- Job: the arm link that joins a roll joint to a pitch joint at right angles, and houses the pitch joint's drive.
- Datum: where the axes cross. Roll leaves along -x, pitch along +y.
- Roll end, parting at x = -117: an 86 mm hub enters 12 mm. Eight radial M4 threads and two M3 cover threads lie 6.5 mm in. A cover of 93 mm bore seats on the outer 13 mm.
- Pitch end, parting at y = 65: an 86 mm cartridge collar stops 30 mm deep, with eight radial M4 threads 24 mm deep. Its body is 76 mm across and its plugs reach 107 mm deep. A cover of 93 mm bore turns over the outer 29.5 mm.
- At each end a 3 mm dowel at radius 40.5 lies on the -z side (roll) or the -x side (pitch). The M4 screws lie 30° and 60° either side of its diameter, the M3 at 90°.
- Both neighbours are 96 mm across.
- Load: 80 N m bending, 107 N m peak torque.
- Wires pass inside. 200 a year.

The link must be hollow round a right angle, and wider inside than its mouths, so no solid core could be drawn from it. Sand-cast A356 solves that: the sand core rests in the two open mouths and is shaken out.

The wall is 3.5 mm, about what such a casting fills reliably. Strength does not set it. The thinnest neck, 92.4 outside and 86 inside, sees 4 N/mm² from 80 N m, before its screw holes. Round the right angle, each drive's peak torque also bends the other's neck. With 80 + 107 N m of bending and 107 N m of twist at once, it sees at most 11 N/mm², still far below the yield of A356.

The cartridge's plugs end at y = -42, so the back bulges to about y = -52 and leaves some 6 mm for wires.

After casting, only the mouths are machined: 86 mm seats with shoulders 12 and 30 mm deep, dowel holes and sunk screw holes. The roll neck is 93 mm, to seat its cover. The pitch neck is 92.4 mm, so that its cover turns 0.3 mm clear.

The model, in build123d:

```python
"""Shoulder."""

import math
from bisect import bisect
from dataclasses import dataclass
from functools import cache
from itertools import accumulate
from build123d import *

DOWN = (Align.CENTER, Align.CENTER, Align.MAX)
CLEAR = {2: 2.4, 3: 3.4, 4: 4.5, 5: 5.5, 6: 6.6, 8: 9, 10: 11}
SUNK_HEAD = 2.24  # ISO 10642: head across, in diameters
LEAD_IN = 0.5


def sin(angle):
    return math.sin(math.radians(angle))


def cos(angle):
    return math.cos(math.radians(angle))


def polar(r, angle, z=0):
    return (r * cos(angle), r * sin(angle), z)


def facing(at, way, x=None):
    """A place whose z points the given way: out of a hole, or from a screw's tip to its head."""
    return Plane(at, x_dir=x, z_dir=way).location


def radial(d, z, angles):
    return [facing(polar(d / 2, a, z), polar(1, a), (0, 0, 1)) for a in angles]


def chamfered(section):
    """The corners (r, z) of a turned section given as (diameter, z) or (diameter, z, chamfer)."""
    points, out = [Vector(c[0] / 2, c[1]) for c in section], []
    for k, (p, corner) in enumerate(zip(points, section)):
        sides = (points[k - 1], points[(k + 1) % len(points)])
        out += [p + (q - p).normalized() * corner[2] for q in sides] if len(corner) > 2 else [p]
    return [(p.X, p.Y) for p in out]


def half_section(section):
    with BuildSketch(Plane.XZ) as sketch:
        Polygon(*chamfered(section), align=None)
    return sketch.sketch


def turned(section):
    with BuildPart() as piece:
        revolve(half_section(section), Axis.Z)
    return piece.part


def rounded_corners(corners, closed=False):
    """For each corner (u, v, radius) of a line: where its arc starts, its centre, and the angle it turns by."""
    points, out = [complex(c[0], c[1]) for c in corners], []
    for k, (p, corner) in enumerate(zip(points, corners)):
        if len(corner) < 3 or not (closed or 0 < k < len(points) - 1):
            out.append((p, p, 0))
            continue
        a, b = p - points[k - 1], points[(k + 1) % len(points)] - p
        a, b = a / abs(a), b / abs(b)
        turn = math.atan2((b / a).imag, (b / a).real)
        start = p - a * corner[2] * math.tan(abs(turn) / 2)
        out.append((start, start + a * 1j * math.copysign(corner[2], turn), turn))
    return out


def on_arc(arc, share):
    start, centre, turn = arc
    return centre + (start - centre) * complex(math.cos(turn * share), math.sin(turn * share))


def sunk_hole(d, depth, lead=3):
    """The room of a countersunk screw whose head is flush with z = 0."""
    head = SUNK_HEAD * d
    return turned([(0, lead), (head, lead), (head, 0), (CLEAR[d], (CLEAR[d] - head) / 2), (CLEAR[d], -depth), (0, -depth)])


NUT_LIP = 3
ROLLER_WIDTH = 5
GEAR_FACE = -NUT_LIP - ROLLER_WIDTH
COLLAR_BACK = -30
HUB_LENGTH = 12
SEAT_PIN = 3
HOUSING_ROW, HUB_ROW = -24, 6.5  # the two rows of radial M4 screws
FOUR_SCREWS, EIGHT_SCREWS, BAND_ANGLES = (30, 150, 210, 330), (30, 60, 120, 150, 210, 240, 300, 330), (90, 270)
SHIELD_THICK = 6
BRAKE_FLANGE = 2
PILLAR_LENGTH = 15
ENCODER_GAP = 1.4


@dataclass(frozen=True)
class Size:
    gear: int  # strain wave frame size
    d: int  # stator outside, and bore of the crossed roller bearing
    ring_width: float
    cup_length: float
    cup_circle: int
    cup_screw: int
    wall: int  # the housing's middle wall
    stack: int
    overhang: float  # of the end windings
    stator_bore: int
    rotor_bore: int
    motor_nm: float
    rated: int  # the motor through the gear at 70 %, within the gear's permissible mean torque
    peak: int
    ring_screws: int  # their friction alone carries the peak torque
    brake_d: int
    row: tuple  # angles of the radial screws; they draw the link's neck onto the seat, and its friction carries the peak torque

    link = property(lambda s: s.d + 26)  # outside of link and band
    seat = property(lambda s: s.d + 16)  # bore of the link
    throat = property(lambda s: s.d + 9)  # bore of the shoulder behind the seat
    pin_r = property(lambda s: s.d / 2 + 5.5)
    cup_boss = property(lambda s: s.cup_circle + 2 * s.cup_screw)
    pitch_d = property(lambda s: round(s.gear * 2.54, 1))
    ring_circle = property(lambda s: s.d - 6)
    cam_back = property(lambda s: GEAR_FACE - s.ring_width - 2)  # shoulder for the wave generator
    cup_face = property(lambda s: GEAR_FACE - s.cup_length)
    motor_room = property(lambda s: s.cup_face - s.wall)
    stack_front = property(lambda s: s.motor_room - 1 - s.overhang)
    stack_back = property(lambda s: s.stack_front - s.stack)
    shield_front = property(lambda s: s.stack_back - s.overhang - 1)
    back = property(lambda s: s.shield_front - SHIELD_THICK)
    tail = property(lambda s: s.board + ENCODER_GAP)  # face of both encoder rings
    board = property(lambda s: s.back - BRAKE_FLANGE - PILLAR_LENGTH)
    lead_r = property(lambda s: (s.d + s.stator_bore) / 4 - 0.5)


LARGE = Size(20, 70, 7.5, 29, 28, 5, 7, 12, 4, 51, 40, 0.9, 63, 107, 12, 62, EIGHT_SCREWS)
MEDIUM = Size(17, 60, 6.5, 26.5, 24, 4, 6, 11, 4, 43, 33, 0.55, 38, 70, 8, 51, EIGHT_SCREWS)
SMALL = Size(14, 50, 6, 23.5, 23, 3, 5, 8, 4, 35, 26, 0.25, 10, 36, 6, 51, FOUR_SCREWS)
SHOULDER_HEIGHT = 267  # foot to axis 2
UPPER_ALONG, UPPER_ACROSS = 284.5, 53.5  # axis 2 to axis 3
ELBOW_OFFSET, FOREARM_LENGTH = 77.5, 342.5  # axis 3 to axis 4, and along it to axis 5
WRIST_OFFSET = 76
UPPER_LENGTH = math.hypot(UPPER_ALONG, UPPER_ACROSS)
PARTING = {1: 150, 2: 65, 3: 65, 4: 161, 5: 42, 6: 58}  # where the links part, measured along each axis
HUB_NECK, HOUSING_NECK, LINK_GAP = 13, 30, 0.5  # the necks under a band
BAND_THICK = 1.5
BAND_PLAY = 0.3
LINK_WALL, HEAD_SINK = 3.5, 0.3
HOUSING_END = PARTING[2] - HOUSING_NECK
ELBOW_STEP = ELBOW_OFFSET * math.sqrt(2)
SECTION_POINTS, SECTION_STEP = 64, 2
LINK_DRAFT = 0.03  # slope of the flat backs from the mould's parting
SHOULDER_START = PARTING[1] + HUB_NECK - SHOULDER_HEIGHT
SHOULDER = (((SHOULDER_START, 48), (-88, 48, 30), (-48, 22, 4), (-48, HOUSING_END)),
            ((SHOULDER_START, -48), (-60, -48, 300), (48, -55, 38), (48, HOUSING_END)),
            ((0, 0, 96, 2, 2), (1, 0.25, 95, 2, 2), (2.5, 2, 87, 2, 2), (3.1, 3, 93, 2, 2.1), (3.5, 3.5, 96, 2, 2.4), (3.9, 4.3, 96, 2, 2), (5, 5, 96, 2, 2)))


def inset(line, by, trim):
    """A side line moved to its left, with its ends drawn back by the two lengths of trim."""
    points = [complex(c[0], c[1]) for c in line]
    ways = [(b - a) / abs(b - a) for a, b in zip(points, points[1:])]
    first, last = points[0] + ways[0] * complex(trim[0], by), points[-1] + ways[-1] * complex(-trim[1], by)
    middle = []
    for p, corner, a, b in zip(points[1:], line[1:], ways, ways[1:]):
        q = p + 1j * by * (a + b) / (1 + (b / a).real)
        middle.append((q.real, q.imag, corner[2] - by * math.copysign(1, (b / a).imag)))
    return [(first.real, first.imag), *middle, (last.real, last.imag)]


def along(arcs, place):
    k = min(int(place), 2 * len(arcs) - 4)
    if k % 2:
        return on_arc(arcs[k // 2 + 1], place - k)
    start = on_arc(arcs[k // 2], 1)
    return start + (arcs[k // 2 + 1][0] - start) * (place - k)


def between(xs, ys, x, smooth=False):
    """The value at x of a table: on straight lines, or on a curve that never overshoots."""
    k = min(max(bisect(xs, x) - 1, 0), len(xs) - 2)
    step = xs[k + 1] - xs[k]
    t = (x - xs[k]) / step
    if not smooth:
        return ys[k] + t * (ys[k + 1] - ys[k])
    rates = [(d - c) / (b - a) for a, b, c, d in zip(xs, xs[1:], ys, ys[1:])]
    slopes = [rates[0], *(2 * p * q / (p + q) if p * q > 0 else 0 for p, q in zip(rates, rates[1:])), rates[-1]]
    return (1 - t) ** 2 * ((1 + 2 * t) * ys[k] + t * step * slopes[k]) + t * t * ((3 - 2 * t) * ys[k + 1] + (t - 1) * step * slopes[k + 1])


def sections(shape, wall, plane, open_ends=(1, 1)):
    """Rings of points at even steps along a flowing link; with a wall, those of the room inside it."""
    *lines, ribs = shape
    arcs = [rounded_corners(line) for line in lines]
    places = [[k / 8 for k in range(8 * (2 * len(line) - 3) + 1)] for line in lines]
    runs = [[0, *accumulate(abs(along(a, q) - along(a, p)) for p, q in zip(ps, ps[1:]))] for a, ps in zip(arcs, places)]
    columns = [[between(places[i], runs[i], rib[i]) if i < 2 else (*rib, 0)[i] for rib in ribs] for i in range(6)]
    stations = [(a + b) / 2 for a, b in zip(*columns[:2])]
    hand = math.copysign(1, ((arcs[1][0][0] - arcs[0][0][0]) / (arcs[0][1][0] - arcs[0][0][0])).imag)
    sides = [rounded_corners(inset(line, way * hand * wall, [wall * e for e in open_ends])) for line, way in zip(lines, (1, -1))]
    count, rings = max(round(stations[-1] / SECTION_STEP), 16), []
    for k in range(count + 1):
        row = [between(stations, column, stations[-1] * k / count, smooth=True) for column in columns]
        a, b = (along(sides[i], between(runs[i], places[i], row[i])) for i in (0, 1))
        points = []
        for j in range(SECTION_POINTS):
            c, s = cos(360 * j / SECTION_POINTS), sin(360 * j / SECTION_POINTS)
            n = row[3] if c > 0 else row[4]
            r = (abs(c) ** n + abs(s) ** n) ** (-1 / n)
            draft = LINK_DRAFT * min(2 * (n - 2), 1) * abs(row[2] / 2 * r * s) / abs(a - b)
            p = (a + b) / 2 + (a - b) * (r / 2 - draft) * c
            points.append(plane.from_local_coords((p.real, p.imag, (row[2] / 2 - wall + row[5] * r * s) * r * s)))
        rings.append(points)
    return rings


def skin(rings):
    side = Face.make_surface_from_array_of_points([points + points[:1] for points in rings], tol=0.15, min_deg=3)
    ends = [Face(Wire([edge])) for edge in side.edges() if (edge @ 0 - edge @ 1).length < 0.01]
    return Solid(Shell([side, *ends]))


@cache
def shoulder_skin(wall):
    return skin(sections(SHOULDER, wall, Plane.XY))


ELBOW_TURN = Plane((ELBOW_STEP, 0, 0), (1, 0, -1), (1, 0, 1))  # for the elbow link, whose XY plane axis 4 leaves at 45 degrees


@dataclass(frozen=True)
class Mouth:
    """An open end of a link. Its place lies on the parting, with z pointing out of the link."""
    place: Location
    size: Size
    takes: str  # "hub", "housing" under a band, or "bare" housing

    neck = property(lambda m: m.size.link - {"hub": 2 * BAND_THICK, "housing": 2 * (BAND_THICK + BAND_PLAY), "bare": 0}[m.takes])
    face = property(lambda m: -LINK_GAP if m.takes == "hub" else 0)
    length = property(lambda m: HUB_NECK if m.takes == "hub" else HOUSING_NECK)
    shoulder = property(lambda m: -HUB_LENGTH if m.takes == "hub" else COLLAR_BACK)
    sunk = property(lambda m: radial(m.neck - 2 * HEAD_SINK, -HUB_ROW if m.takes == "hub" else HOUSING_ROW, m.size.row))
    plain = property(lambda m: radial(m.neck, -HUB_ROW, BAND_ANGLES) if m.takes == "hub" else [])


MOUTHS = {
    "Arm base": [Mouth(Pos(0, 0, PARTING[1]), LARGE, "bare")],
    "Shoulder": [Mouth(facing((PARTING[1] - SHOULDER_HEIGHT, 0, 0), (-1, 0, 0), (0, 0, 1)), LARGE, "hub"),
                 Mouth(facing((0, PARTING[2], 0), (0, 1, 0), (1, 0, 0)), LARGE, "housing")],
    "Upper arm": [Mouth(facing((0, PARTING[2], 0), (0, -1, 0), (1, 0, 0)), LARGE, "hub"),
                  Mouth(facing((UPPER_LENGTH, PARTING[3], 0), (0, 1, 0), (1, 0, 0)), MEDIUM, "housing")],
    "Elbow": [Mouth(facing((0, PARTING[3], 0), (0, -1, 0), (1, 0, 0)), MEDIUM, "hub"),
              Mouth(ELBOW_TURN.location * facing((PARTING[4] - ELBOW_OFFSET, 0, 0), (1, 0, 0), (0, -1, 0)), MEDIUM, "housing")],
    "Forearm": [Mouth(facing((PARTING[4] - FOREARM_LENGTH, 0, 0), (-1, 0, 0), (0, 1, 0)), MEDIUM, "hub"),
                Mouth(facing((0, PARTING[5], 0), (0, -1, 0), (1, 0, 0)), SMALL, "hub")],
    "Wrist": [Mouth(Pos(0, 0, PARTING[5]) * Rot(0, 0, 90), SMALL, "bare"),
              Mouth(facing((WRIST_OFFSET, -PARTING[6], 0), (0, -1, 0), (0, 0, 1)), SMALL, "housing")],
}
link_skin = shoulder_skin
mouths = MOUTHS["Shoulder"]

with BuildPart() as link:
    add(link_skin(0))
    for m in mouths:
        if m.takes != "bare":
            with Locations(m.place * Pos(0, 0, m.face)):
                Cylinder(m.neck / 2, m.length + m.face, align=DOWN)
    add(link_skin(LINK_WALL), mode=Mode.SUBTRACT)
    for m in mouths:
        with Locations(m.place):
            bore, floor = m.size.seat, -m.length - LINK_WALL
            add(turned([(0, m.face), (bore + 2 * LEAD_IN, m.face), (bore, m.face - LEAD_IN), (bore, m.shoulder), (m.size.throat, m.shoulder),
                        (m.size.throat, floor), (0, floor)]), mode=Mode.SUBTRACT)
            with Locations((-m.size.pin_r, 0, m.shoulder)):
                Cylinder(SEAT_PIN / 2 + 0.025, m.shoulder - floor + 0.2, align=DOWN, mode=Mode.SUBTRACT)
            with Locations(m.sunk):
                add(sunk_hole(4, 6), mode=Mode.SUBTRACT)
            if m.plain:
                with Locations(m.plain):
                    Hole(CLEAR[4] / 2, 5)

result = link.part
```
